The front of a 3.3 kg robot vacuum rolls on a swivelling caster, and this part holds its roller. It turns freely in a round plastic socket 47 mm across and 15 mm deep, on a 4 mm steel stem that runs in a 4.15 mm bore at the socket's centre. The floor lies 25 mm below the socket's top face. The roller is 20 mm in diameter and 15 mm wide, 15.8 mm over its hubs, on a plain steel pin of 2 × 22 mm. The load is at most half the robot's weight, 16 N, and it must steer itself when the robot reverses. Hair and grit are everywhere, and the roller should come out for cleaning. We need 30,000 a year.

To steer itself the roller must trail the stem. I set it 10.5 mm off centre. Its outer corner then swings at about 21 mm, within the 22.2 mm radius of a dome that fills the socket with 1.3 mm to spare and leaves little room for hair.

The part rubs on the socket as it turns, so it is acetal, which slides dry. Only an 8 mm boss round the stem touches the socket, and it holds the rest 2 mm off. The stem is pressed into a 3.95 mm bore from the roller's side, so its head, in the roller's slot, holds the fork on when the robot is lifted.

The roller runs in a slot 16.2 mm wide with a floor and walls of 1.8 mm. Its pin snaps into grooves with a mouth of 1.8 mm. The floor pushes the pin into its seat, and a firm pull frees it for cleaning.

CAD program (CadQuery, mm):

```python
"""Caster fork, drawn upside down: +z points to the floor, z = 62 is the socket's top face, and the stem lies on the z axis."""

import math
import cadquery as cq

THIN = 1.8  # the smaller mouldings
DRAFT = 0.6
PIN = 2
PIN_NECK = 1.8
SOLE = 77  # underside; in use the floor lies 10 beyond it
SOCKET_Z = 62
FORK_R = 22.2
TRAIL = 10.5
CASTER_W = 15
STEM_D = 4
REAR_PIN = 22


def prism(at, wide, long, z0, z1, draft, r=0):
    """An extrusion from z0 to z1 that narrows by its draft."""
    inward = (z1 - z0) * math.tan(math.radians(draft))
    first = cq.Sketch().rect(wide, long)
    last = cq.Sketch().rect(wide - 2 * inward, long - 2 * inward)
    if r:
        first = first.vertices().fillet(r).reset()
        last = last.vertices().fillet(r - inward).reset()
    return (
        cq.Workplane()
        .placeSketch(first, last.moved(cq.Location((0, 0, z1 - z0))))
        .loft(ruled=True)
        .translate((at[0], at[1], z0))
    )


def pin_seat(at, long):
    """A groove along x that a pin snaps into from +z."""
    plane = cq.Workplane("YZ", origin=at)
    neck = [
        (-PIN_NECK / 2, 0), (PIN_NECK / 2, 0), (PIN_NECK / 2, 0.8), (1.3, 1.4),
        (1.4, 6), (-1.4, 6), (-1.3, 1.4), (-PIN_NECK / 2, 0.8),
    ]
    pin = plane.circle(PIN / 2).extrude(long / 2 + 0.1, both=True)
    return pin.union(plane.polyline(neck).close().extrude(long / 2 + 0.1, both=True))


FORK_Z, FORK_TOP = SOCKET_Z + 2, 79.5


def fork_dome(inset):
    corners = [
        (-inset, FORK_Z - 2 * inset, 0),
        (FORK_R, FORK_Z - 2 * inset, 0),
        (FORK_R - 0.3, 74.5, 0),
        (11, FORK_TOP, 0),
        (-inset, FORK_TOP, 0),
    ]
    section = cq.Wire.makePolygon(corners, close=True)
    if inset:
        section = section.offset2D(-inset)[0]
    profile = (
        cq.Sketch()
        .face(section)
        .vertices(cq.selectors.NearestToPointSelector(corners[3]))
        .fillet(12 - inset)
        .reset()
        .vertices(cq.selectors.NearestToPointSelector(corners[2]))
        .fillet(5 - inset)
        .reset()
    )
    return cq.Workplane("XZ").placeSketch(profile).revolve(360, (0, 0, 0), (0, 1, 0))


def fork_slot(inset):
    return prism(
        (0, 13.3), CASTER_W + 1.2 + 2 * inset, 33.4 + 2 * inset,
        FORK_Z + THIN - inset, 90, -1, 3 + inset,
    )


# a rib that thickens toward its root
rib = prism((0, TRAIL), 25.2, 5.2, SOLE - 5, 85, -DRAFT)
stem_boss = cq.Workplane(origin=(0, 0, SOCKET_Z)).circle(STEM_D / 2 + 2).extrude(FORK_Z + 1 - SOCKET_Z)
stem_hole = cq.Workplane(origin=(0, 0, SOCKET_Z - 1)).circle((STEM_D - 0.05) / 2).extrude(SOLE - SOCKET_Z + 1)
pad = prism((10, TRAIL), 5.4, 7, SOLE - 1.5, FORK_TOP + 0.1, 5, 1.5)

fork = (
    fork_dome(0)
    .cut(fork_dome(THIN))
    .union(fork_slot(THIN).intersect(fork_dome(0.5)))
    .union(rib.intersect(fork_dome(0.5)))
    .union(stem_boss)
    .union(pad)
    .union(pad.mirror("YZ"))
    .cut(fork_slot(0))
    .cut(pin_seat((0, TRAIL, SOLE), REAR_PIN))
    .cut(stem_hole)
)

result = fork
```
